- Seats a workpiece between three gripper fingers and pushes it off when they open. Datum: cover top and gripper axis.
- Workpiece: collar of 15 to 19 mm with a 9 mm spigot, 0.8 mm long, pointing at the cover. Weight up to 1.5 kg.
- Guides: three posts of 2.95 mm, 15.25 mm out at 0°, 120° and 240°. Springs 4.2 mm across lift from below with 1.5 to 3.4 N in all. Screw heads of 3.8 mm stop the lift 3.7 mm up.
- Travel wanted: 1.9 mm, down onto the cover.
- At 60°, 180° and 300°, uprights 7.9 mm wide come within 11.1 mm of the axis. Above 7 mm, fingers come within 6.7 mm, with a 1.6 mm chamfer under their noses.
- The fingers end 13.3 mm up and need at least 2.5 mm of collar.
- Oily surroundings. 400 a year.

The stops settle the plate's thickness: 3.7 − 1.9 = 1.8 mm. A triangle reaches all three posts and turns its flat sides to the uprights. Those sides lie 10.45 mm from the axis, 0.66 mm clear of the closed uprights. A round plate that reached the posts would hit them.

The seat has to rise between the fingers. A 45° cone narrows from 20.4 mm to a nest of 11.8 mm, which passes closed fingers with 0.8 mm a side. The top is 10.5 mm up when pressed, leaving 2.8 mm of collar for the fingers. The 9.3 mm bore takes the spigot, and the collar rests on the rim. One 3 mm notch cuts the rim.

C45 stands up to parts being pressed in. Cone and nest are turned, the triangle and holes milled, and the piece is blackened. The holes are 3.15 mm, loose enough to slide on oily posts, with a lead-in underneath for fitting.

The model, in OpenSCAD:

```openscad
// Ejector. Z = 0 is the plate's underside: on the cover top when pressed, 1.9 above it when lifted.

$fn = 96;
eps = 0.01;

EDGE = 0.3;
POCKET_ANGLES = [0, 120, 240];
EJECTOR_T = 1.8;
EJECTOR_H = 10.5;
EJECTOR_SIDE = 10.45;  // from the axis to a side
EJECTOR_TIP = 18.35;   // and to a clipped corner
CONE_D = 20.4;
NEST_D = 11.8;
NEST_BORE = 9.3;
NEST_DEPTH = 1.9;
NEST_SEAT = 0.9;
NOTCH_W = 3;
POST_R = 15.25;
POST_HOLE = 3.15;
POST_HOLE_LEAD = 0.25;  // under the plate

nest_floor = EJECTOR_H - NEST_DEPTH;

// The point x out and y to the left on the ray at that angle.
function polar(angle, x, y = 0) =
    [x * cos(angle) - y * sin(angle), x * sin(angle) + y * cos(angle)];

module ejector_outline() {
    half_tip = (EJECTOR_SIDE - EJECTOR_TIP / 2) / sin(60);
    polygon([for (a = POCKET_ANGLES, s = [-1, 1]) polar(a, EJECTOR_TIP, s * half_tip)]);
}

// Cone and nest as (radius, z), from the plate inward.
module ejector_profile() {
    nest = NEST_D / 2;
    bore = NEST_BORE / 2;
    polygon([
        [0, EJECTOR_T - eps],
        [CONE_D / 2, EJECTOR_T - eps],
        [CONE_D / 2, EJECTOR_T],
        [nest, EJECTOR_T + CONE_D / 2 - nest],
        [nest, EJECTOR_H - EDGE],
        [nest - EDGE, EJECTOR_H],
        [bore, EJECTOR_H],
        [bore, nest_floor + NEST_SEAT],
        [bore - NEST_SEAT, nest_floor],
        [0, nest_floor]
    ]);
}

module post_hole() {
    r = POST_HOLE / 2;
    rotate_extrude()
        polygon([
            [0, -eps],
            [r + POST_HOLE_LEAD + eps, -eps],
            [r, POST_HOLE_LEAD],
            [r, EJECTOR_T + eps],
            [0, EJECTOR_T + eps]
        ]);
}

module ejector() {
    difference() {
        union() {
            linear_extrude(EJECTOR_T) ejector_outline();
            rotate_extrude() ejector_profile();
        }
        translate([0, -NOTCH_W / 2, nest_floor])
            cube([NEST_D, NOTCH_W, NEST_DEPTH + eps]);
        for (a = POCKET_ANGLES)
            rotate(a) translate([POST_R, 0, 0]) post_hole();
    }
}

ejector();
```
